A robot's elbow housing is open at the back, where fitters reach the plugs of the wrist's wiring. Design the lid.

Positions are across from the arm's middle plane and up from the elbow axis, on the housing's flat rear face; seen from behind, across is positive to the left:
- the face is a rim 10 mm wide round the opening, widened by flush bosses, 15 mm across at each M5 thread and 17 mm at each earth screw. It runs from -85 to 74 across and from 6 to 196 up, and its outline has these corners, each rounded to the radius given: (-85, 56) R12, (-42, 7.5) R16, (0, 6) R60, (52, 7.5) R16, (74, 45) R16, (74, 168) R16, (44, 194.5) R20, (0, 196) R60, (-43, 194.5) R20 and (-85, 164) R12;
- M5 threads, 12 mm deep, at (-77, 130), (0, 187), (66, 130) and (0, 15);
- a gasket, 0.8 mm thick when squeezed, lies between;
- two earth screws at (60, 68) and (60, 98) stand out of the face with their wires, and cable loops need 25 mm of depth behind it.

The lid sees coolant splash, chips and the odd knock, and moves with the arm, so it should be light. It is opened for service. 400 a year.

The lid must follow a rounded outline, leave 25 mm for cables and seal on a narrow rim. I cast it in aluminium in sand, as 400 a year will not carry a die, and mill only the rim and the screw seats.

It is a shallow shell, 40 mm deep, that tapers toward the back so that it has no sharp corner to catch. The back is 4 mm thick and the rim about 5 mm wide, which leaves some 36 mm inside for loops and earth terminals.

The screws sit close to the edge, where the skin slopes. Each therefore gets a solid pillar with a flat seat, 20 mm across, only 6 mm above the joint. That low down the outline is still wide enough for the whole screw head to bear. M5 x 16 screws then reach 9 mm into the housing's threads.

The part in build123d (millimetres):

```python
"""Rear cover, in its place on the arm: x runs forward from the elbow axis, y across and z up as in the brief.
The housing's rear face is at x = -122, and the cover stands behind it, toward -x."""

import math
from typing import NamedTuple
from build123d import *

class Holes(NamedTuple):
    """A pattern of holes in a face, whose normal points out of the metal."""
    face: Plane
    at: list
    d: float
    depth: float
    thread: float = 0  # tapped so deep
    reamed: bool = False
    sink: tuple = ()  # diameter and height of a counterbore above the face


class Bore(NamedTuple):
    """A round recess about the origin of a face, from one depth to another."""
    face: Plane
    d: float
    top: float
    floor: float
    fit: bool = False  # H7, with a lead-in


class Motor(NamedTuple):
    """An AC servo motor with brake and encoder; its shaft points along +z from the flange."""
    name: str
    frame: float
    spigot: float
    spigot_length: float
    circle: float
    screw: int
    flange: float
    shaft: float
    shaft_length: float
    key: float
    end_screw: int
    lengths: tuple  # stator, brake, encoder
    grams: tuple  # stator, rotor, brake, encoder
    sockets: tuple  # mouths of the power and encoder sockets
    out: tuple


class Drive(NamedTuple):
    """A hollow reducer with its spur stage. Its case bears on z = 0, the output is toward +z, the motor toward +x."""
    name: str
    ratio: int
    grams: tuple  # case, output, input
    case: float
    flange: float
    pilot: float
    case_circle: float
    case_screw: tuple
    case_angles: tuple
    output: float
    length: float
    output_circle: float
    output_screw: tuple
    output_angles: tuple
    motor: Motor
    seat: float  # from the case to the motor's flange
    module: float
    teeth: tuple  # input gear, centre gear
    width: float
    shaft: tuple  # outside and bore of the hollow input shaft
    small_screw: int
    tube: tuple  # outside, bore and flange of the cable tube
    seal: float
    grease_way: tuple = ()  # its place on the link's seat
    boss: tuple = (0, 0)  # diameter and height of the input bearing's housing on the output

    @property
    def end(self):
        """Height of the face that carries the cable tube."""
        return self.length + self.boss[1]

    @property
    def offset(self):
        return self.module * sum(self.teeth) / 2

    @property
    def mesh(self):
        """Depth at which the teeth begin."""
        return self.seat - self.motor.shaft_length

    @property
    def cavity(self):
        """Diameter and depth of the room for the centre gear."""
        return self.module * (self.teeth[1] + 2) + 2 * GEAR_ROOM, self.mesh + self.width + self.small_screw + GEAR_ROOM

    @property
    def pocket(self):
        """Diameter and depth of the room for the input gear."""
        return self.module * (self.teeth[0] + 2) + 2 * GEAR_ROOM, self.motor.shaft_length + self.motor.end_screw + GEAR_ROOM + 1


def tapped(face, at, d, thread):
    return Holes(face, at, d, thread + 2.5 * PITCH[d], thread)


def flipped(face, depth=0.0):
    """The far side of a wall of that depth; its second axis runs the other way."""
    return Plane(face.origin - face.z_dir * depth, face.x_dir, -face.z_dir)


def at_x(x):
    return Plane.YZ.offset(x)


FOREARM_UP = 150
DRAFT = 1.5
STOCK = 2.5
LEAD_IN = 0.5
PITCH = {3: 0.5, 4: 0.7, 5: 0.8, 6: 1, 8: 1.25, 10: 1.5, 12: 1.75, 32: 1.5}
TAP_DRILL = {3: 2.5, 4: 3.3, 5: 4.2, 6: 5, 8: 6.8, 10: 8.5, 12: 10.2, 32: 30.5}
CLEAR = {3: 3.4, 4: 4.5, 5: 5.5, 6: 6.6, 8: 9, 10: 11, 12: 13.5, 16: 18}  # ISO 273
CAP_HEAD = {3: (5.5, 2.5), 4: (7, 3), 5: (8.5, 4), 6: (10, 5), 8: (13, 6), 10: (16, 8), 12: (18, 10)}  # ISO 4762: head, key
DRILL_POINT = 140
GASKET_SET = 0.8
SIX = (30, 90, 150, 210, 270, 330)
SERVO = "AC servo motor {} 220 V 3000 rpm (5000 at most), {} frame, with 24 V brake and 17-bit absolute encoder"
SEALED_SERVO = SERVO + ", oil seal on the shaft"  # the shafts of J1 to J4 stand in grease, which must not reach the brakes
MOTOR_60 = Motor(SEALED_SERVO.format("200 W", 60), 60, 50, 3, 70, 4, 7, 14, 30, 5, 5, (56, 30, 24), (680, 220, 300, 100), ((0, -10, -110), (0, 10, -110)), (0, 0, -1))
J4 = Drive("hollow strain wave reducer, size 25, full-length type, 56 long, 50:1, 39 N m, with crossed roller bearing for a tilting moment of 258 N m", 50,
           (650, 1250, 200), 86, 30, 60, 76, (4, 50), (70, 105, 140, 220, 255, 290),
           114, 42, 104, (5, 20), SIX, MOTOR_60, 46, 1, (36, 44), 10, (36, 22), 3, (20, 17, 38), 30, boss=(56, 6))
GEAR_ROOM = 3
J4_CASE = Plane((149, 0, FOREARM_UP), (0, -1, 0), (1, 0, 0))
COVER_WALL = 4
ELBOW_NEAR = -85
ELBOW_REAR = -122
ELBOW_FRONT = J4_CASE.origin.X - J4.seat
ELBOW_ROWS = [(ELBOW_REAR, ELBOW_NEAR, 56, 164, 74, 45, 168, 6, 196), (-50, ELBOW_NEAR, 20, 180, 75, 0, 184, -42, 213),
              (10, ELBOW_NEAR, 30, 189, 76, 10, 194, -20, 224),
              (76, ELBOW_NEAR, 76, 190, 76, 50, 198, 26, 227), (ELBOW_FRONT, -84, 96, 189, 78, 70, 198, 45, 227)]
REAR_COVER_ROW = (-163, -83, 80, 140, 68, 62, 144, 34, 166)
REAR_FACE = flipped(at_x(ELBOW_REAR))
REAR_SCREWS = tapped(REAR_FACE, [(y, -z) for y, z in ((-77, 130), (0, 187), (66, 130), (0, 15))], 5, 12)


def band(circles, inset=0.0):
    """The face inside tangents that run anticlockwise round circles (u, v, r); a negative r is a hollow."""
    circles = [(Vector(u, v), r - inset) for u, v, r in circles]
    if len(circles) == 1:
        return Face(Wire.make_circle(circles[0][1], Plane(circles[0][0])))
    normals = []
    for (a, ra), (b, rb) in zip(circles, circles[1:] + circles[:1]):
        normals.append(math.atan2((b - a).Y, (b - a).X) - math.acos((ra - rb) / (b - a).length))
    edges = []
    for k, (c, r) in enumerate(circles):
        start, end = normals[k - 1], normals[k]
        turn = (end - start) % math.tau if r > 0 else -((start - end) % math.tau)
        arc = [c + Vector(math.cos(a), math.sin(a)) * r for a in (start, start + turn / 2, end)]
        following, radius = circles[(k + 1) % len(circles)]
        edges += [Edge.make_three_point_arc(*arc), Edge.make_line(arc[2], following + Vector(math.cos(end), math.sin(end)) * radius)]
    return Face(Wire(edges))


def rounded(corners, inset=0.0):
    """The face of a polygon with round corners (u, v, r), moved in by inset."""
    if sum(a[0] * b[1] - a[1] * b[0] for a, b in zip(corners, corners[1:] + corners[:1])) < 0:
        corners = corners[::-1]
    circles = []
    for before, (u, v, r), after in zip(corners[-1:] + corners[:-1], corners, corners[1:] + corners[:1]):
        a, b = Vector(u - before[0], v - before[1]).normalized(), Vector(after[0] - u, after[1] - v).normalized()
        side = math.copysign(1, a.cross(b).Z)
        r = side * max(r - side * inset, min(r, 2))
        centre = Vector(u, v) + Vector(-a.Y - b.Y, a.X + b.X) * ((r + inset) / (1 + a.dot(b)))
        circles.append((centre.X, centre.Y, r))
    return band(circles)


def disc(circle, inset=0.0):
    return band([circle], inset)


def sharp(points):
    return Face(Wire.make_polygon(points))


def lofted(level, rows, ruled=True):
    """A solid through (height, face) rows; level gives the plane at a height."""
    solid = Solid.make_loft([(level(h) * face).outer_wire() for h, face in rows], ruled)
    return Solid(Shell([Face(f.outer_wire()) if f.is_planar else f for f in solid.faces()])).fix()


def rim(solid, plane):
    return [e for e in solid.edges() if all(abs(plane.to_local_coords(e @ t).Z) < 1e-4 for t in (0, 0.4, 1))]


def softened(solid, plane, radius):
    return solid.fillet(radius, rim(solid, plane)) if radius else solid


def drafted(level, outline, start, end, edge=0.0, shape=rounded, draft=DRAFT, inset=0.0):
    """The outline at start, narrowing by its draft toward end, where its edge is rounded."""
    lean = abs(end - start) * math.tan(math.radians(draft))
    return softened(lofted(level, [(start, shape(outline, inset)), (end, shape(outline, inset + lean))]), level(end), edge)


def turned(profile, plane=Plane.XY):
    """A profile of (radius, height) revolved about the plane's normal."""
    return plane * Solid.revolve(Plane.XZ * sharp(profile), 360, Axis.Z)


def remove(*solids):
    add(list(solids), mode=Mode.SUBTRACT)


def machine(*features):
    """Cuts bores and hole patterns into the piece being built."""
    holes = []
    for f in features:
        r = f.d / 2
        if isinstance(f, Bore):
            mouth = [(r, -f.top - LEAD_IN), (r + LEAD_IN, -f.top)] if f.fit else [(r, -f.top)]
            remove(turned([(0, -f.floor), (r, -f.floor), *mouth, (0, -f.top)], f.face))
            continue
        core = TAP_DRILL[f.d] / 2 if f.thread and f.thread < f.depth else r
        step = [(r, -f.thread), (core, -f.thread)] if core < r else []
        mouth = [(0, f.sink[1]), (f.sink[0] / 2, f.sink[1]), (f.sink[0] / 2, 0)] if f.sink else [(0, 0)]
        tool = turned([*mouth, (r, 0), *step, (core, -f.depth), (0, -f.depth - core / math.tan(math.radians(DRILL_POINT / 2)))])
        holes += [f.face.location * Pos(u, v) * tool for u, v in f.at]
    if holes:
        remove(*holes)


def elbow_section(row, inset=0.0):
    _, near, near_low, near_high, far, far_low, far_high, bottom, top = row
    return rounded([(near, near_low, 12), (near + 43, bottom + 1.5, 16), (0, bottom, 60), (far - 22, bottom + 1.5, 16), (far, far_low, 16),
                    (far, far_high, 16), (far - 30, top - 1.5, 20), (0, top, 60), (near + 42, top - 1.5, 20), (near, near_high, 12)], inset)


def seats(screws, height, above=30, sink=None):
    """Clearance holes over a pattern of tapped ones, with seats for the heads at that height."""
    return Holes(screws.face.offset(height), screws.at, CLEAR[screws.d], height + 1, sink=(sink or CAP_HEAD[screws.d][0] + 1.5, above))


def rear_cover_shell(stock=0):
    x, end, row = ELBOW_REAR - GASKET_SET, REAR_COVER_ROW[0], ELBOW_ROWS[0]
    outside = lofted(at_x, [(x + stock, elbow_section(row, -stock / 15)), (x - 3, elbow_section(row, 0.2)), (end, elbow_section(REAR_COVER_ROW))])
    room = lofted(at_x, [(x + stock + 1, elbow_section(row, COVER_WALL + 1)), (x - 3, elbow_section(row, COVER_WALL + 1.5)),
                         (end + COVER_WALL, elbow_section(REAR_COVER_ROW, COVER_WALL))])
    return softened(outside, at_x(end), 4), room.cut(*(drafted(REAR_FACE.offset, (*q, 15), 45, -STOCK - 2, shape=disc) for q in REAR_SCREWS.at))


REAR_COVER_SEATS = seats(REAR_SCREWS, 7, 34, 20)


def cover(outside, room, holes, notches=()):
    with BuildPart() as p:
        add(outside)
        remove(room, *notches)
        machine(holes)
    return p.part


result = cover(*rear_cover_shell(), REAR_COVER_SEATS)
```
